Please design the bottom half of a small inspection drone's body. Datum: aircraft centre, z up from the ground, nose toward -y.

- Upper shell: 1.25 mm skin, meets yours at z 120.5, from y -136 to 134. Its outside there is a smooth curve, 136.6 mm wide at y -36 to 36, 135.7 at ±72, 124.4 at -105 and 128.4 at 105; run on past the ends, it is 110 at -138 and 118 at 137. From above, the nose is an arc of 500 mm radius, the tail is straight, and the corners are rounded 1.5 mm.
- Battery: 75 x 190 x 50 mm, slides in from the tail to y -62. Tray underside z 75, M3 at x ±26, y -53 and 118.
- Bulkheads: 1.5 mm, at y ±42.
- Tail door: 85 x 1.5 mm, at y 132.5, from z 73.4.
- Payload posts: against z 70, M3 at (±35, ±25).
- Camera posts: against z 119, M2.5 at x ±21, y -117.5 and -75.5.
- Camera connector: 12 x 7 mm, y -75. Grommets: 10 mm, x ±47.
- Driver access: three M3 at radius 14, first toward the nose, on an axis through y -91, z 160.8, leaning 7.5 degrees forward.

Loads: tray 58 N, payload screws 60 N. Showers. 200 a year.

At 200 a year a mould for a deep tub with inner rails is hard to repay, so I print it in PA12 powder.

- The tub's wall is 1.5 mm, with its floor on z 70 where the payload posts bear.
- Two rails, 78 mm apart, leave the battery 1.5 mm a side. They flare over the last 10 mm at the tail, so the pack finds its way in. Two ribs stop it at y -62.
- Pairs of 3 mm ribs across the floor hold each bulkhead and carry the tray between its screws.
- Screws go into metal inserts, in 9 mm bosses for M3 and 7.5 mm for M2.5. The first shell gets a proof load.
- A lip 4 mm high stands inside the upper skin with a 0.4 mm gap for glue.
- Six 4 mm drains lie under the rails, so water leaves from both sides of them.
- Three 7 mm holes in the chin let the driver through.

CAD program (build123d, mm):

```python
"""Lower shell."""

import math
from functools import cache
from build123d import *

WALL, SKIN, BOND = 1.5, 1.25, 0.25
NOSE_Y, NOSE_R, END_EDGE = -136, 500, 1.5
TAIL_Y = 134
CHIN_Z, SPLIT_Z, LIP_H = 119, 120.5, 4
HULL = [(-138, 47.5, 154.5, 50.5, 145, 55, 128, 55), (-105, 48, 158.5, 60, 149, 64, 133, 62), (-72, 48.5, 163, 68.5, 153, 71.5, 136, 67.5),
        (-36, 49, 167, 67, 159, 72, 138, 68), (0, 49, 169.5, 65, 162, 72, 138, 68), (36, 48.5, 171, 65, 161, 72, 138, 68),
        (72, 48, 172.5, 66, 155, 71.5, 137, 67.5), (105, 47.5, 172, 61, 152, 66, 135, 64), (137, 47, 170, 55, 150, 59, 132, 59)]
CREASES = [(0.04, 0.2), (0.22, 0.25), (0.18, 0.2), (0.2, 0.035)]   # chine, widest line, shoulder, deck edge: the share of the facets before and after that they blend over
BELLY_Y, BELLY_Z, BELLY_EDGE = -68, 70, 3.5
BELLY = [(BELLY_Z, 57.3), (87, 58.7), (102, 61.7), (112, 64.3), (119.6, 66.8)]   # height, half width
BELLY_KNEE_Y, BELLY_TAPER = 68, 8.5
FLOOR_Z = BELLY_Z + WALL
DECK_TILT, PUCK_Y, PUCK_Z = 7.5, -91, 160.8
HOOD_W = 93
HOOD_BACK = 136.8
DOOR_W, DOOR_Y, DOOR_LAP, SILL_Z, SLIDE = 80, 132.5, 2.5, 75, 0.4
PLATE_T = 1.5
BULKHEAD_Y = 42
TRAY_Z = 75
CELL_FRONT = -62
TRAY_SCREWS = [(x, y) for x in (-26, 26) for y in (-53, 118)]
RAIL_X, RAIL_T, RAIL_Z, SILL_T = 39, 1.2, 100, 3   # guides of the pack, and ribs under its tray
DRAIN_Y, DRAIN_D = (-55, 33, 120), 4
GROMMET_X = 47
RACK_POSTS = [(x, y) for x in (-35, 35) for y in (-25, 25)]
PUCK_SCREW_R = 14
ACCESS_D = 7
GIMBAL_Y = -108
GIMBAL_POSTS = [(x, y) for x in (-21, 21) for y in (-9.5, 32.5)]   # a 42 mm square
PAYLOAD_Y = GIMBAL_Y + 33
M3_CLEAR = 3.4
M25_CLEAR = 2.9
INSERT_L = 4
UP = (Align.CENTER, Align.CENTER, Align.MIN)
DOWN = (Align.CENTER, Align.CENTER, Align.MAX)
CUT = Mode.SUBTRACT
PUCK_AT = Pos(0, PUCK_Y, PUCK_Z) * Rot(DECK_TILT, 0, 0)


def ring(radius, count, start=0):
    return [(radius * math.cos(a), radius * math.sin(a)) for a in (math.radians(start + 360 * k / count) for k in range(count))]


def both_sides(half):
    return half + [(-x, y) for x, y in reversed(half)]


def blended(half, blends, inset=0.0):
    """A symmetric anticlockwise polygon, moved in by inset, whose corners flow over the given shares of their sides."""
    around = lambda row: zip(row[-1:] + row[:-1], row, row[1:] + row[:1])
    moved = []
    for p, q, r in around([Vector(*p) for p in both_sides(half)]):
        n, m = (Vector(0, 0, 1).cross(w.normalized()) for w in (q - p, r - q))
        moved.append(q + (n + m) * (inset / (1 + n.dot(m))))
    shares = blends + [pair[::-1] for pair in reversed(blends)]
    corners = [(q + (p - q) * a, q, q + (r - q) * b) for (p, q, r), (a, b) in zip(around(moved), shares)]
    return Face(Wire([e for a, b in zip(corners, corners[1:] + corners[:1]) for e in (Edge.make_bezier(*a), Edge.make_line(a[2], b[0]))]))


def hull_section(inset, y, deck, deck_z, shoulder, shoulder_z, widest, widest_z, chine):
    skirt = chine - (widest - chine) * 8 / (widest_z - CHIN_Z)
    corners = [(skirt, CHIN_Z - 8), (widest, widest_z), (shoulder, shoulder_z), (deck, deck_z)]
    return Plane.XZ.offset(-y) * blended(corners, CREASES, inset)


@cache
def hull(inset=0.0):
    """The faceted upper body, or the room inside it; both run on below the chin."""
    with BuildPart() as body:
        loft([hull_section(inset, *row) for row in HULL])
        with BuildSketch(Plane.XY.offset(100)):
            with Locations((0, NOSE_Y + NOSE_R)):
                Circle(NOSE_R - inset)
            with Locations((0, TAIL_Y - inset)):
                Rectangle(200, 400, align=(Align.CENTER, Align.MAX), mode=Mode.INTERSECT)
        extrude(amount=100, mode=Mode.INTERSECT)
        if not inset:
            ends = body.faces().sort_by(Axis.Y)
            fillet([*ends[0].edges(), *ends[-1].edges()], END_EDGE)
    return body.part


def belly_plan(half, inset=0.0):
    corners = [(half, BELLY_Y), (half, BELLY_KNEE_Y), (half - BELLY_TAPER, TAIL_Y - 0.5)]
    return blended(corners, [(0.045, 0.04), (0.18, 0.35), (0.08, 0.04)], inset)


@cache
def belly(inset=0.0):
    """The flared battery tub, or the room inside it."""
    rows = [(BELLY_Z + inset, BELLY[0][1]), *BELLY[1:-1], (BELLY[-1][0] + inset / 3, BELLY[-1][1])]
    with BuildPart() as tub:
        loft([Plane.XY.offset(z) * belly_plan(half, inset) for z, half in rows])
        fillet(tub.faces().sort_by(Axis.Z)[0].edges(), BELLY_EDGE - inset)
    return tub.part


@cache
def doorway():
    """The battery's way in at the tail, with the groove that its door slides in"""
    with BuildPart() as way:
        with Locations((0, DOOR_Y + 1, SILL_Z)):
            Box(DOOR_W, 10, 120, align=UP)
        with Locations((0, DOOR_Y, SILL_Z - 2)):
            Box(DOOR_W + 2 * (DOOR_LAP + SLIDE), WALL + 2 * SLIDE, 120, align=UP)
    return way.part


COAMING_W, COAMING_BACK = HOOD_W - 2 * (WALL + SLIDE), HOOD_BACK - WALL - SLIDE
FRAME_Y = DOOR_Y - WALL * 1.5 - SLIDE

posts = [(x, GIMBAL_Y + y) for x, y in GIMBAL_POSTS]
rim = Plane.XY.offset(SPLIT_Z)
lip = section(hull(SKIN + SLIDE), rim) - section(hull(SKIN + WALL + SLIDE), rim)
with BuildPart() as chin:
    add(hull())
    split(bisect_by=rim, keep=Keep.BOTTOM)
    split(bisect_by=Plane.XY.offset(CHIN_Z))
    extrude(lip, amount=LIP_H, dir=(0, 0, 1))
    extrude(Plane.XY.offset(CHIN_Z - 1) * belly_plan(BELLY[-1][1] - 2.6, WALL + 0.3), amount=LIP_H + 4, mode=CUT)
    with Locations((0, FRAME_Y - SLIDE, SPLIT_Z)):
        Box(COAMING_W + 2 * SLIDE, 10, 10, align=(Align.CENTER, Align.MIN, Align.MIN), mode=CUT)
with BuildPart() as rails:
    # they guide the pack from the doorway to its stops, and keep it off the bulkheads
    with BuildSketch(Plane.XY.offset(FLOOR_Z - 0.5)):
        front, back, mouth = BELLY_Y + 1, FRAME_Y + 0.3, DOOR_W / 2 + 0.5
        Polygon((RAIL_X, front), (RAIL_X + RAIL_T, front), (RAIL_X + RAIL_T, back - 10), (mouth + RAIL_T, back), (mouth, back), (RAIL_X, back - 10), align=None)
        with Locations((RAIL_X, -BULKHEAD_Y), (RAIL_X, BULKHEAD_Y)):
            Rectangle(5, PLATE_T + 2 * (BOND + WALL), align=(Align.MIN, Align.CENTER))
            Rectangle(12, PLATE_T + 2 * BOND, mode=CUT)
    extrude(amount=RAIL_Z - FLOOR_Z + 0.5)
    mirror(about=Plane.YZ)
with BuildPart() as shell:
    add(belly())
    add(belly(WALL), mode=CUT)
    add(chin.part)
    add(rails.part)
    with Locations((0, FRAME_Y, FLOOR_Z - 0.5)):
        Box(COAMING_W, COAMING_BACK - FRAME_Y, SPLIT_Z - FLOOR_Z + 0.5, align=(Align.CENTER, Align.MIN, Align.MIN))
    add(doorway(), mode=CUT)
    # end stops of the battery, and ribs that carry its tray and locate the bulkheads
    with Locations(*[(x, BELLY_Y + 1, FLOOR_Z - 0.5) for x in (-14, 14)]):
        Box(3, CELL_FRONT - BELLY_Y - 1, CHIN_Z - FLOOR_Z - 4, align=(Align.CENTER, Align.MIN, Align.MIN))
    with Locations(*[(0, y + side * (PLATE_T / 2 + BOND + SILL_T / 2), FLOOR_Z - 0.5) for y in (-BULKHEAD_Y, BULKHEAD_Y) for side in (-1, 1)]):
        Box(100, SILL_T, TRAY_Z - FLOOR_Z + 0.5, align=UP)
    # the rim is thickened where the front corners hang from the chin
    with BuildSketch(Plane.XY.offset(CHIN_Z)):
        add(belly_plan(BELLY[-1][1] - 1.6, 0.3))
        add(belly_plan(BELLY[-1][1] - 2.6, WALL + 0.3), mode=CUT)
        with Locations((0, BELLY_Y)):
            Rectangle(200, 40, mode=Mode.INTERSECT)
    extrude(amount=-3)
    # bosses for the inserts of the tray, the payload posts and the camera posts
    with Locations(*[(x, y, TRAY_Z) for x, y in TRAY_SCREWS + RACK_POSTS]):
        Cylinder(4.5, TRAY_Z - FLOOR_Z + 0.5, align=DOWN)
        Cylinder(2, INSERT_L, align=DOWN, mode=CUT)
    with Locations(*[(x, y, BELLY_Z) for x, y in RACK_POSTS]):
        Cylinder(M3_CLEAR / 2, 6, mode=CUT)
    with Locations(*[(x, y, SPLIT_Z + INSERT_L) for x, y in posts]):
        Cylinder(3.75, INSERT_L + 0.5, align=DOWN)
        Cylinder(1.75, INSERT_L, align=DOWN, mode=CUT)
        Cylinder(M25_CLEAR / 2, 8, align=DOWN, mode=CUT)
    with Locations(*[(x, 0, BELLY_Z) for x in (-GROMMET_X, GROMMET_X)]):
        Cylinder(5, 6, mode=CUT)
    with Locations(*[(side * (RAIL_X + RAIL_T / 2), y, BELLY_Z) for side in (-1, 1) for y in DRAIN_Y]):
        Cylinder(DRAIN_D / 2, 8, mode=CUT)
    with Locations((0, PAYLOAD_Y, CHIN_Z)):
        Box(12 + 2 * BOND, 7 + 2 * BOND, 6, mode=CUT)
    # a driver reaches the three tilted M3 screws in the upper shell through the chin, and cooling air enters here
    with Locations(*[PUCK_AT * Pos(x, y, CHIN_Z - PUCK_Z) for x, y in ring(PUCK_SCREW_R, 3, 270)]):
        Cylinder(ACCESS_D / 2, 14, mode=CUT)

result = shell.part
```
